- Stiffens a boat's hatch and guides it into its opening.
- Hangs under a flat aluminium frame, 4 mm thick and 17 mm wide, 326 x 260 mm outside.
- Enters a fixed collar, 310 x 244 mm inside with 28 mm corners, whose top is 7 mm below the frame when shut. It must drop in by hand without jamming.
- A sponge seal outside it pushes the frame up with about 0.35 N per mm. Latches hold only the middles of the two short sides, so the 310 mm runs are free. The seal's squeeze is just 3 mm.
- Latch cams swing 32 mm below the frame.
- Spray and salt.
- 30 a year.

The long runs decide this part. Under 0.35 N/mm over 310 mm, the flat frame alone (17 x 4 mm, I = 91 mm⁴) would bow about 6.6 mm and lose the whole 3 mm of squeeze. A strip on edge, 3 x 20 mm, has I = 2,000 mm⁴ and bows about 0.3 mm. The corners aren't held either: each stands 120 mm from the middle of its short side, carries 54 N from the long run, and lifts about another 0.3 mm. So the middle of a long run loses about 0.6 mm of the 3 mm squeeze on the strip alone, and less with the frame welded to it.

So the rim is a laser-cut strip of 5052 aluminium, rolled round four corners and welded shut. That alloy bends and welds well and stands salt air.

Outside it measures 306 x 240 mm, which leaves 2 mm to the collar on every side: enough to drop in by hand, yet close enough to place the seal. The corners are 24 mm inside and 27 mm outside, so the gap there is slightly larger, 2.4 mm. They touch first only when the hatch is pushed toward a corner, after 1.7 mm each way instead of 2, which is still enough to drop in by hand. At 20 mm deep it reaches 13 mm into the collar and stays 12 mm above the cams.

CAD program (build123d, mm):

```python
"""Hatch rim. Welded under the hatch's frame, it holds the gasket's long runs straight"""

from build123d import *

HATCH_OPENING = (310, 244)
RIM_H, RIM_T, RIM_PLAY, RIM_R = 20, 3, 2, 24  # locates and stiffens the hatch


def rim_inside():
    return [size - 2 * (RIM_PLAY + RIM_T) for size in HATCH_OPENING]


inside = rim_inside()
radius = RIM_R
t = RIM_T
height = RIM_H

with BuildPart() as ring:
    with BuildSketch():
        RectangleRounded(inside[0] + 2 * t, inside[1] + 2 * t, radius + t)
        RectangleRounded(*inside, radius, mode=Mode.SUBTRACT)
    extrude(amount=height)

result = ring.part
```
